A 2.1 kg laser welding head must be held on a robot so that its nozzle points forward and 30° down, and must return to the same place after a change. From the centre of the robot's mounting face, x forward and z up, there are four M6 screws on a 40 mm circle at 45°, a 25 mm spigot 3 mm high, and a 6 mm pin at z = 20 that stands out by 5 mm. The head's own face is centred at x = 96, z = 47, looks down and back, and lies at 30° to x; it has M6 threads on 36 × 35 mm (across × along) and two 5 mm pin holes, 40 mm apart along its middle. If the nozzle catches, the joint behind can bring 57 N m; 400 a year.

The two faces meet at 60°, so the bracket is a V: one leg on the robot, the other under the head. I mill it from 6061-T6 plate, 56 mm wide. A bent plate would not hold the angle closely enough without milling both faces afterwards.

Both legs are 15 mm thick. At the head's screws, with two 11 mm counterbores and the 5 mm pin hole between them taken out, the section modulus is at least 29 × 15² / 6 = 1,088 mm³, so 57 N m gives at most 52 MPa, far below yield. The counterbores sink the M6 heads by 6 mm and leave 9 mm under them.

A 25 mm recess and a reamed 6 mm hole place the bracket on the robot. Two reamed 5 mm holes take pins that place the head. The head's leg stops just past its last screws, so a key still reaches the flange screws inside the V. The inner corner has a 20 mm radius.

CAD program (OpenSCAD, mm):

```openscad
// Head bracket. The origin lies 175 mm behind the centre of the robot's mounting face; forward is -x, and z is up.

$fn = 96;
eps = 0.01;

CLEARANCE = 6.6;  // M6

HAND = 163;
HEAD_OFFSET = 440;
HEAD_TILT = 60;
FLANGE_RECESS = 25;
FLANGE_RECESS_DEPTH = 4;
FLANGE_RECESS_LEAD = 0.5;
FLANGE_CIRCLE = 40;
DOWEL = 6;
DOWEL_DEPTH = 6;
ADAPTER_T = 12;
BRACKET_W = 56;
BRACKET_T = 15;
BRACKET_TAIL = -26;
BRACKET_RADII = [25, 20];
END_RADIUS = 2;
BRACKET_X = -HAND - ADAPTER_T;
MOUNT_X = 44;
MOUNT_END = 141;
MOUNT_PLACES = [for (y = [-18, 18], z = [152.5, 187.5]) [y, z]];
MOUNT_PINS = [[0, 150], [0, 190]];  // a dowel and a diamond pin locate the head
MOUNT_PIN = 5;
MOUNT_SINK = [11, 6];  // diameter, depth

function from_head(x, z) = [
    -HEAD_OFFSET + x * cos(HEAD_TILT) + z * sin(HEAD_TILT),
    -x * sin(HEAD_TILT) + z * cos(HEAD_TILT)
];

// Where a face of the bracket's flange leg meets one of its head leg.
function knee(x, mount_x) =
    let (p = from_head(mount_x, 0))
    [x, p.y + (x - p.x) / tan(HEAD_TILT)];

function heading(p, q) = atan2(q.y - p.y, q.x - p.x);

// The arc of radius r that rounds the corner at tip.
function arc(before, tip, after, r) =
    let (
        a = heading(before, tip),
        turn = (heading(tip, after) - a + 540) % 360 - 180,
        s = sign(turn),
        centre = tip - r * tan(abs(turn) / 2) * [cos(a), sin(a)] + s * r * [-sin(a), cos(a)],
        steps = ceil($fn * abs(turn) / 360)
    )
    [for (k = [0:steps])
        let (t = a + turn * k / steps)
        centre + s * r * [sin(t), -cos(t)]];

// A closed outline through corners [point, radius].
module outline(corners) {
    n = len(corners);
    polygon([
        for (k = [0:n - 1])
            each arc(corners[(k + n - 1) % n][0], corners[k][0], corners[(k + 1) % n][0], corners[k][1])
    ]);
}

BRACKET = [
    [[BRACKET_X, BRACKET_TAIL], END_RADIUS],
    [knee(BRACKET_X, MOUNT_X), BRACKET_RADII[0]],
    [from_head(MOUNT_X, MOUNT_END), END_RADIUS],
    [from_head(MOUNT_X + BRACKET_T, MOUNT_END), END_RADIUS],
    [knee(BRACKET_X - BRACKET_T, MOUNT_X + BRACKET_T), BRACKET_RADII[1]],
    [[BRACKET_X - BRACKET_T, BRACKET_TAIL], END_RADIUS]
];

// A hole at [y, z] that goes down along -x from the face at x = level.
module hole(level, place, d, depth) {
    translate([level + eps, place.x, place.y])
        rotate([0, -90, 0])
            cylinder(d = d, h = depth + eps);
}

module flange_holes() {
    hole(BRACKET_X, [0, 0], FLANGE_RECESS, FLANGE_RECESS_DEPTH);
    translate([BRACKET_X + eps, 0, 0])
        rotate([0, -90, 0])
            cylinder(
                r1 = FLANGE_RECESS / 2 + FLANGE_RECESS_LEAD + eps,
                r2 = FLANGE_RECESS / 2,
                h = FLANGE_RECESS_LEAD + eps
            );
    for (a = [45:90:315])
        hole(BRACKET_X, FLANGE_CIRCLE / 2 * [cos(a), sin(a)], CLEARANCE, BRACKET_T + eps);
    hole(BRACKET_X, [0, FLANGE_CIRCLE / 2], DOWEL, DOWEL_DEPTH);
}

module mount_holes() {
    level = MOUNT_X + BRACKET_T;
    for (place = MOUNT_PLACES) {
        hole(level, place, CLEARANCE, BRACKET_T + eps);
        hole(level, place, MOUNT_SINK[0], MOUNT_SINK[1]);
    }
    for (place = MOUNT_PINS)
        hole(level, place, MOUNT_PIN, BRACKET_T + eps);
}

difference() {
    rotate([90, 0, 0])
        linear_extrude(height = BRACKET_W, center = true)
            outline(BRACKET);
    flange_holes();
    translate([-HEAD_OFFSET, 0, 0])
        rotate([0, HEAD_TILT, 0])
            mount_holes();
}
```
